Three of these contacts serve a 16 A C19 outlet; that makes 48,000 a year. A plug with three blades must draw out with 15 to 60 N.

Take the contact's own centre line as origin, with x along the blade's width, y through its thickness, and z=0 at the panel's front face, positive toward the user (mm).
- Blade: 6 wide, 2 thick, up to 0.85 off centre in x. Its slot ends at z=2.
- Plastic pocket: 10.8 in x, 5.7 in y, centred at x=0.35, open to the rear at z=-22.
- Copper bar: 0.8 thick, centred on x=0, running in y, from z=-22.1 to -31.1. The contact is joined to it for good.
- The next poles' bars lie 7 away in x on both sides, and bare metal must stay 3 from them.
- The next poles' contacts sit on those bars, 8 away in y, and the same 3 holds through air. A plastic fin on the outlet, 1.4 thick, stands between their tails and these and reaches back to z=-30.

The surroundings may reach 65 °C.

Here the bar runs across the blade's flat sides, so a plain tail would meet it edge on. Both sides of the contact therefore run back as tails, each with a slot 0.9 mm wide and 6.9 mm deep that slides over the 0.8 mm bar. Four prongs are then open to a laser weld.

Tails 6.4 mm wide leave 7 - 0.4 - 3.2 = 3.4 mm to the next bar, above the 3 mm limit. The leaves have the same width, and still cover over 5 mm of a blade that stands 0.85 mm off centre. The next contact's tails are nearer than its bar: 2.4 mm off in y and 0.6 mm in x, or 2.5 mm in a straight line. Only the fin between them keeps the limit, as the way round its end is 3.6 mm.

The strip is phosphor bronze, 0.8 mm, tinned, from a progressive die. The leaves are 9 mm long, lean in at 10° and stand 1.0 mm apart. Counting the give of the channel behind them, I estimate 18 N each on the blade, still to be tested: 22 to 49 N for a plug at friction of 0.2 to 0.45. Stress at the root is 18 × 9.6 / (6.4 × 0.8² / 6) = 250 MPa. A folded channel joins them and fits the pocket.

The model, in OpenSCAD:

```openscad
// C19 contact.

$fn = 96;
eps = 0.01;

REAR = -22;

// 1.0 apart, 18 N each
strip = 0.8;
wide = 6.4;
tail = 6.4;
angle = 10;

// inner radius, and the channel's width inside, in thicknesses of the strip
FOLD_R = 2;
LEAF_GAP = 5;

CHANNEL_Z = [-19, -12.5];
WEB_CLEAR = 0.1;
TAIL_END = -29;

// the tips lie 0.9 behind the panel's front face
LEAF_ROOT = -11.5;
LEAF_L = 9;
FLARE_L = 1.5;
FLARE_ANGLE = 25;

BAR_T = 0.8;
BAR_PLAY = 0.1;
BAR_Y = BAR_PLAY - REAR;
FORK = [BAR_T + BAR_PLAY, -TAIL_END - BAR_Y];

// The point moved by a length, in a direction given in degrees from +Y towards +Z.
function polar(point, length, angle) = point + length * [cos(angle), sin(angle)];

function unit(v) = v / norm(v);

// The arc that rounds a corner, on the way from one point to the next.
function bend(before, corner, after, r) =
    let (
        u = unit(before - corner),
        v = unit(after - corner),
        half = acos(u * v) / 2,
        inward = unit(u + v),
        centre = corner + inward * r / sin(half),
        middle = atan2(-inward[1], -inward[0]),
        sweep = sign(cross(v, u)) * (180 - 2 * half),
        steps = ceil(abs(sweep) * $fn / 360)
    )
    [for (i = [0 : steps]) polar(centre, r, middle + sweep * (i / steps - 0.5))];

radius = FOLD_R * strip;
web = wide / 2 + WEB_CLEAR + radius + strip;
root = [(LEAF_GAP / 2 + 1) * strip, LEAF_ROOT];
crest = polar(root, LEAF_L, 90 + angle);
tip = polar(crest, FLARE_L, 90 - FLARE_ANGLE);

// corners of the leaf's inner face
inner_root = polar(root, strip / cos(angle / 2), 180 + angle / 2);
inner_crest = polar(
    crest,
    strip / cos((angle + FLARE_ANGLE) / 2),
    180 + (angle - FLARE_ANGLE) / 2
);
inner_tip = polar(tip, strip, 180 - FLARE_ANGLE);

module leaf() {
    outer_start = [root[0], CHANNEL_Z[0]];
    inner_start = [root[0] - strip, CHANNEL_Z[0]];

    rotate([90, 0, 90])
        linear_extrude(wide, center = true)
            polygon([
                outer_start,
                each bend(outer_start, root, crest, radius + strip),
                each bend(root, crest, tip, radius),
                tip,
                inner_tip,
                each bend(inner_tip, inner_crest, inner_root, radius + strip),
                each bend(inner_crest, inner_root, inner_start, radius),
                inner_start,
            ]);
}

module side() {
    difference() {
        union() {
            leaf();
            translate([wide / 2 - tail, root[0] - strip, TAIL_END])
                cube([tail, strip, CHANNEL_Z[1] - TAIL_END]);
        }
        translate([(wide - tail - FORK[0]) / 2, root[0] - 1.5 * strip, TAIL_END - eps])
            cube([FORK[0], 2 * strip, FORK[1] + eps]);
    }
}

// A rectangle from x0 to x1, y to each side of the X axis, with its corners at x1 rounded.
module channel_outline(x0, x1, y, r) {
    polygon([
        [x0, -y],
        each bend([x0, -y], [x1, -y], [x1, y], r),
        each bend([x1, -y], [x1, y], [x0, y], r),
        [x0, y],
    ]);
}

module channel() {
    translate([0, 0, CHANNEL_Z[0]])
        linear_extrude(CHANNEL_Z[1] - CHANNEL_Z[0])
            difference() {
                channel_outline(0, web, root[0], radius + strip);
                channel_outline(-eps, web - strip, root[0] - strip, radius);
            }
}

module contact() {
    channel();
    side();
    mirror([0, 1, 0]) side();
}

contact();
```
